- Closes the underside of a carriage clock's hollow base and is seen only at its edge.
- Datum: centre of the base, seen from above, x right, y back.
- The base band measures 142 × 98 outside, with a pocket of 134 × 90, less a solid boss in each corner. The bosses measure 26 × 13 from the band's outside and reach down to this plate, round the rods. A ledge round its top stands out 2 mm.
- Four M4 rods at (±64, ±43) draw up the feet, whose necks are 9 mm across. Each foot carries about 15 N.
- A fixed 6 mm cord tube passes through at (−34, 2.5).
- A cord eye with a 4.02 mm stem, 1.9 long, is pressed in at (−69, −12), below the band's wall. The cord pulls on it with up to 9 N.
- Two M3 plungers at (49, −46.5) and (−49, 46.5) are adjusted from below with the plate in place.
- Indoors; 60 a year.

The feet clamp this plate against the base, so it needs no screws of its own. It is flat C260 brass sheet, cut, drilled and gilded. The cord eye's hole is also reamed, to 4 mm H7, because a drill can easily cut wider than the 4.02 mm stem and leave it loose.

At 2 mm thick it takes the whole 1.9 mm stem of the cord eye, which then stays clear of the wall above. The outline is 146 × 102, so its edge stands out 2 mm and repeats the base's upper ledge. That also leaves 2 mm of metal between the eye's hole and the plate's edge.

The rods pass through 4.5 mm holes, which still leave the 9 mm necks a ring to press on. The cord tube has 0.2 mm of room all round in a 6.4 mm hole, so it doesn't fight the rods over position. Two 3.2 mm holes let a plunger or a screwdriver through.

CAD program (CadQuery, mm):

```python
"""Bottom plate."""

import cadquery as cq

CASE_W, CASE_D, LEDGE, LEDGE_T = 142, 98, 2, 2
TIE_X, TIE_Y, TIE_HOLE = 64, 43, 4.5  # ISO 273 clearance for M4
TIES = [(sx * TIE_X, sy * TIE_Y) for sy in (-1, 1) for sx in (-1, 1)]
DOOR_BACK = -CASE_D / 2 + 4.5
CATCH = (49, DOOR_BACK - 2)
CATCH_ENTRY = 3.2
CORD_HOLE = (-34, 2.5)
CORD_BUSH = 6
CORD_EYE = (-69, -12)
EYE_SEAT = 4

result = (
    cq.Workplane("XY")
    .rect(CASE_W + 2 * LEDGE, CASE_D + 2 * LEDGE)
    .extrude(LEDGE_T)
    .faces(">Z")
    .workplane(origin=(0, 0, LEDGE_T))
    .pushPoints(TIES)
    .hole(TIE_HOLE)
    .pushPoints([CORD_HOLE])
    .hole(CORD_BUSH + 0.4)
    .pushPoints([CORD_EYE])
    .hole(EYE_SEAT)
    .pushPoints([CATCH, (-CATCH[0], -CATCH[1])])
    .hole(CATCH_ENTRY)
)
```
